- Where a push-pull link meets a rover's suspension beam, its rod end hangs on an M10 bolt between two walls. This part keeps the rod end's ball in the middle; one goes on each side.
- Datum: the ball's centre, on the bolt's axis.
- The ball's flat end faces are 14 mm across and lie 16 mm to each side.
- The walls' inner faces lie 25 mm to each side.
- The rod end's head is 36 mm across and 10 mm thick. It tilts on the ball as the beam swings, and must not touch this part at up to 20°.
- The link pushes and pulls with up to 3 kN, shared by both sides. The bolt is tightened through the whole stack.
- Dust and occasional rain.
- 12 a year.

The gap to fill is 25 - 16 = 9 mm, so the spacer is a plain ring 9 mm long. It is turned from stainless 304, which stands the bolt's clamping and needs no coating in the wet.

The 10.1 mm bore fits the bolt closely, so the ring can't slip off centre. Outside it is 15.5 mm. With its 0.4 mm chamfer the end face still measures 14.7 mm, so it covers the whole 14 mm end of the ball.

A larger ring would gain bearing area only on the wall, not on the ball, and would come nearer to the tilting head. At 20° the face of the head still passes this ring's edge by more than 7 mm. Both ends are alike, so it can't be fitted the wrong way round.

The part in OpenSCAD (millimetres):

```openscad
// Horn spacer. z runs along the bolt, away from the ball; z = 0 is the end that lies on the ball, 16 mm from the ball's centre.

$fn = 96;

PIN_HOLE = 10.1;
CASE_DEPTH = 62;
CASE_PAD = 12;
EYE_W = 32;

bore = PIN_HOLE;
outside = 15.5;
length = (CASE_DEPTH - CASE_PAD - EYE_W) / 2;
edge = 0.4;

rotate_extrude()
    polygon([
        [bore / 2 + edge, 0],
        [outside / 2 - edge, 0],
        [outside / 2, edge],
        [outside / 2, length - edge],
        [outside / 2 - edge, length],
        [bore / 2 + edge, length],
        [bore / 2, length - edge],
        [bore / 2, edge]
    ]);
```
